- Closes the motor side of a painting robot's shoulder and protects the motor's end and its cable.
- Datum: the shoulder axis in the flat seat on the housing; u forward, v down, height outward from the seat.
- Seat: a disc of 100 mm radius round the axis, running into a tail of 37 mm radius about (−62, 118) mm. A soft seal lies on it.
- Threads: M5, 14 mm deep, at (94, 0), (−32, −88), (−88, 32) and (−80, 133) mm.
- Inside: the motor's end, 92 mm diameter, stands 31 mm high. Its plug is beside it at u = −58. A 10 mm cable comes out of the housing in the tail and runs up to the plug, 14 mm above the seat.
- No working load, but knocks, paint mist and wiping; IP54.
- Taken off for service. 300 a year.

A can over the motor alone would leave the cable outside, so the cover is a round can of 100 mm radius with a tail blended into it, which arches over the cable. Such a shape suits a sand casting in A356: at 300 a year a wooden or resin pattern is enough, and a wall of about 5 mm stands up to knocks.

The sides have draft, and the top is chamfered down to a 68 mm radius, so that mist and cloths find no sharp step. The cover is 86 mm high.

Only the rim is faced, since the seal needs a flat face. The fourth screw sits in the tail, which would otherwise lift off the seal. All four go through round bosses, and their heads bear 12 mm above the rim, in slots 13 mm wide that are milled straight out through the side. Short M5 x 25 screws then reach about 12 mm into the housing. Plain counterbores of that width would break out of the side. Round the can they would reach 100.5 mm from the axis, where the side stands at 98.5 to 99.5 mm. The fourth would break out of the tail, whose side leans in: at its floor it would already reach 0.5 mm past that side, and further above. That would leave gaps from about 5.6 mm wide, with edges as sharp as 31 degrees, which catch cloths. The slots' edges are all blunter than 70 degrees, and are broken by 0.5 mm by hand before painting; the program leaves this deburring out. The casting is tumbled and painted.

CAD program (CadQuery, mm):

```python
"""Shoulder cover."""

import math
import cadquery as cq

CLEAR = {3: 3.4, 4: 4.5, 5: 5.5, 6: 6.6, 8: 9, 10: 11, 12: 14}
DRAFT = 1  # degrees, on all sand castings
STOCK = 3  # on most cast faces that are machined; the rim of this cover has COVER_STOCK


def polar(radius, angle, u=0, v=0):
    return u + radius * math.cos(math.radians(angle)), v + radius * math.sin(math.radians(angle))


def grown(circles, by):
    return [(u, v, radius + by) for u, v, radius in circles]


def tangents(circles):
    """Start and end of each straight run of an outline."""
    runs = []
    for (u0, v0, r0), (u1, v1, r1) in zip(circles, circles[1:] + circles[:1]):
        out = math.degrees(math.atan2(v1 - v0, u1 - u0) - math.acos((r0 - r1) / math.hypot(u1 - u0, v1 - v0)))
        runs.append((polar(r0, out, u0, v0), polar(r1, out, u1, v1)))
    return runs


def outline(circles, z):
    runs = tangents(circles)
    sketch = cq.Workplane("XY", origin=(0, 0, z)).moveTo(*runs[0][0])
    for (_, end), (following, _) in zip(runs, runs[1:] + runs[:1]):
        sketch = sketch.lineTo(*end).tangentArcPoint(following, relative=False)
    return sketch.close().val()


def lean(height):
    """What the draft takes off an outline over this height."""
    return height * math.tan(math.radians(DRAFT))


BARREL_R = 102
TAIL_U, TAIL_V, TAIL_R = -62, 118, 37  # the tail of the shoulder cover, behind and below the shoulder axis
SCREW_ANGLES = (0, -110, -200, 140)
COVER_SCREWS = [polar(BARREL_R - 8, angle) for angle in SCREW_ANGLES[:3]] + [polar(TAIL_R - 13, 140, TAIL_U, TAIL_V)]
COVER_WALL, COVER_STOCK = 4, 2
COVER_R, COVER_STRAIGHT, COVER_H, COVER_TOP_R = 100, 42, 86, 68
COVER_TAIL, COVER_TAIL_TOP, TAIL_BLEND = [(-20, 40, 50), (TAIL_U, TAIL_V, TAIL_R - 0.5)], [(-22, 30, 30), (-52, 100, 15)], 20
KNEE_R = 20
SEAT_Z = 12  # where the screws' heads bear


def cover_body(inset, start):
    """The shoulder cover: a chamfered can with a tail over the motor's cable."""
    r, top, knee = COVER_R - inset, COVER_H - inset, COVER_STRAIGHT - inset / 3
    knee_r, top_r = r - 2 * lean(knee), COVER_TOP_R - 0.6 * inset

    # the knee is rounded in the profile, between the directions of the wall and of the slope above it
    wall = math.degrees(math.atan2(knee - start, knee_r - r))
    slope = math.degrees(math.atan2(top - knee, top_r - knee_r))
    reach = KNEE_R * math.tan(math.radians(slope - wall) / 2)
    can = (
        cq.Workplane("XZ")
        .moveTo(0, start)
        .lineTo(r, start)
        .lineTo(*polar(-reach, wall, knee_r, knee))
        .tangentArcPoint(polar(reach, slope, knee_r, knee), relative=False)
        .lineTo(top_r, top)
        .lineTo(0, top)
        .close()
        .revolve(360, (0, 0, 0), (0, 1, 0))
    )
    tail = cq.Solid.makeLoft(
        [outline(grown(COVER_TAIL, -inset), start), outline(grown(COVER_TAIL_TOP, -inset), top)], True
    )

    def in_corner(edge):
        """The edges that climb the can where the tail's sides meet it."""
        c = edge.Center()
        return edge.BoundingBox().zlen > 1 and c.y > 10 and math.hypot(c.x, c.y) < COVER_R + 5

    return (
        can.union(cq.Workplane(obj=tail))
        .edges().filter(in_corner).fillet(TAIL_BLEND + inset)
        .edges(">Z").fillet(4)
    )


def cover_room():
    room = cover_body(COVER_WALL + 1, -COVER_STOCK - 1)
    height = COVER_H + 10
    for u, v in COVER_SCREWS:
        post = cq.Solid.makeCone(12, 12 - lean(height), height, cq.Vector(u, v, COVER_H), cq.Vector(0, 0, -1))
        room = room.cut(cq.Workplane(obj=post))
    return room


def make_shoulder_cover():
    cover = cover_body(0, -COVER_STOCK).cut(cover_room())

    # rim
    cover = cover.cut(cq.Workplane("XY").rect(500, 500).extrude(-(STOCK + 2)))

    # The screws' heads lie in slots that run straight out through the side; their edges are broken by 0.5 by hand
    for (u, v), angle in zip(COVER_SCREWS, SCREW_ANGLES):
        slot = (
            cq.Workplane("XY", origin=(*polar(5, angle, u, v), SEAT_Z))
            .slot2D(10 + 13, 13, angle)
            .extrude(COVER_H - 22 - SEAT_Z)
        )
        cover = cover.cut(slot)

    # screws
    holes = (
        cq.Workplane("XY", origin=(0, 0, SEAT_Z))
        .pushPoints(COVER_SCREWS)
        .circle(CLEAR[5] / 2)
        .extrude(-13)
    )
    return cover.cut(holes)


result = make_shoulder_cover()
```
